In a needle meter this plate shows the reading, and a flap pinches the needle against its underside to hold it.

Datum: dial axis; heights from the plate's seats. The viewing window lies toward −y.

- Needle pivot at (0, −8). The needle is 19 mm long, 0.1 mm foil, its top 0.2 mm below the seats. It swings 42° each side of −y; its tip must show.
- Ten readings at needle angles −35, −31, −26, −20, −12, −4, 6, 17, 30 and 41° from −y. Lead each to even 10° steps, −45 to 45° about the dial axis, at 17.55 mm radius. Mark needle zero at −42°.
- A gearwheel of 10.4 mm radius turns about the dial axis, its underside 0.6 mm above the seats; its hub passes lower.
- Seats for two 1.6 mm screws at (±14, −3).
- Free width 32.8 mm.
- The flap presses with about 0.2 N.
- 10,000 a year.

The needle needs a flat face to be pinched on, and the eye needs fine lines on a light ground. I stamp the plate from 0.5 mm aluminium 5052-H32, engrave it and paint it off-white. The paint covers the grooves too, which alone would leave off-white lines on an off-white ground. Once it has hardened, the grooves are therefore filled with black paint and the face is wiped clean.

Its outer edge is an arc of 17 mm radius about the needle's pivot. The 19 mm needle therefore shows 2 mm of tip beyond it at every angle.

With 0.5 mm of thickness only 0.1 mm would remain under the gearwheel. An 11.5 mm radius cut-out about the dial axis removes the plate from below the wheel and lets the hub and needle spindle through. It leaves two arms, about 5 mm wide at the screws, with 1.8 mm holes.

Ten V-grooves start 0.5 mm inside the rim at the uneven needle angles. They run to the even steps, where short radial lines continue them toward the dial. The grooves are about 0.2 mm deep, so the underside stays smooth for the needle.

The zero mark starts 16 mm from the needle's pivot and runs out through the rim at 17 mm. If it started at 15 mm, it would cross the first reading's line at 15.2 mm, and a needle at zero would seem to lead to that reading. The start at 16 mm leaves about 0.3 mm between the two grooves.

The model, in FreeCAD:

```python
"""Scale plate. Engraved lines lead from the needle's tip to the window's inner edge, where they stand one stop apart and turn toward the dial's ticks."""

import math

import FreeCAD as App
import Part
from FreeCAD import Vector

MARK_DEEP = 0.2
WINDOW_IN = 17
WINDOW_OUT = 29.4
OPENING_LAP = 0.55
STOP_ANGLE = 10
SCALE_T = 0.5
SCALE_R = 17
SCALE_START = 225
CHANNELS = (-35, -31, -26, -20, -12, -4, 6, 17, 30, 41)  # the needle's angle at EV 3 to 12 (dim) or 10 to 19 (bright); a good battery reaches the last
PIVOT = (0, -8)
SWEEP = 84
SCALE_SCREWS = [(-14, -3), (14, -3)]


def polar(r, angle, about=(0, 0)):
    return about[0] + r * math.cos(math.radians(angle)), about[1] + r * math.sin(math.radians(angle))


def engrave(body, ticks, z):
    """V-grooves of 90 degrees, each from one point to another, filled with black after the plate is painted."""
    depth = 0.9 * MARK_DEEP
    floor = MARK_DEEP - depth  # half the width left at the bottom
    up = Vector(0, 0, 1)
    profile = Part.Face(Part.makePolygon([
        Vector(-MARK_DEEP, 0, 0),
        Vector(MARK_DEEP, 0, 0),
        Vector(floor, 0, -depth),
        Vector(-floor, 0, -depth),
        Vector(-MARK_DEEP, 0, 0),
    ]))
    # Half a cone, on the +Y side, rounds each end
    tip = Part.makeCone(floor, MARK_DEEP, depth, Vector(0, 0, -depth), up, 180)

    grooves = []
    for a, b in ticks:
        along = Vector(0, math.dist(a, b), 0)
        groove = profile.extrude(along).multiFuse([
            tip.rotated(Vector(0, 0, 0), up, 180),
            tip.translated(along),
        ]).removeSplitter()
        angle = math.degrees(math.atan2(b[1] - a[1], b[0] - a[0])) - 90
        grooves.append(groove.rotated(Vector(0, 0, 0), up, angle).translated(Vector(a[0], a[1], z)))
    return body.cut(grooves[0].multiFuse(grooves[1:]).removeSplitter()).removeSplitter()


def radial(r0, r1, first, count, step):
    return [(polar(r0, first + step * k), polar(r1, first + step * k)) for k in range(count)]


STOP_LINES = radial(WINDOW_IN - 1, WINDOW_IN + OPENING_LAP, SCALE_START, len(CHANNELS), STOP_ANGLE)
SCALE_TICKS = STOP_LINES + [(edge, polar(SCALE_R - 0.5, a - 90, PIVOT)) for (_, edge), a in zip(STOP_LINES, CHANNELS)]
# The needle's zero: clear of the first reading's line, and out through the rim
SCALE_TICKS += [tuple(polar(r, -90 - SWEEP / 2, PIVOT) for r in (SCALE_R - 1, SCALE_R + MARK_DEEP))]

window = Part.makeBox(32, WINDOW_OUT - 0.8, SCALE_T, Vector(-16, -WINDOW_OUT, 0))
screws = [Part.makeCylinder(0.9, SCALE_T, Vector(x, y, 0)) for x, y in SCALE_SCREWS]

plate = Part.makeCylinder(SCALE_R, SCALE_T, Vector(*PIVOT, 0))
plate = plate.common(window).cut(Part.makeCylinder(11.5, SCALE_T)).removeSplitter()
corners = [e for e in plate.Edges if abs(e.tangentAt(e.FirstParameter).z) > 0.99]
plate = plate.makeFillet(0.8, corners)
for screw in screws:
    plate = plate.cut(screw)
plate = engrave(plate, SCALE_TICKS, SCALE_T)

result = plate
Part.show(result)
```
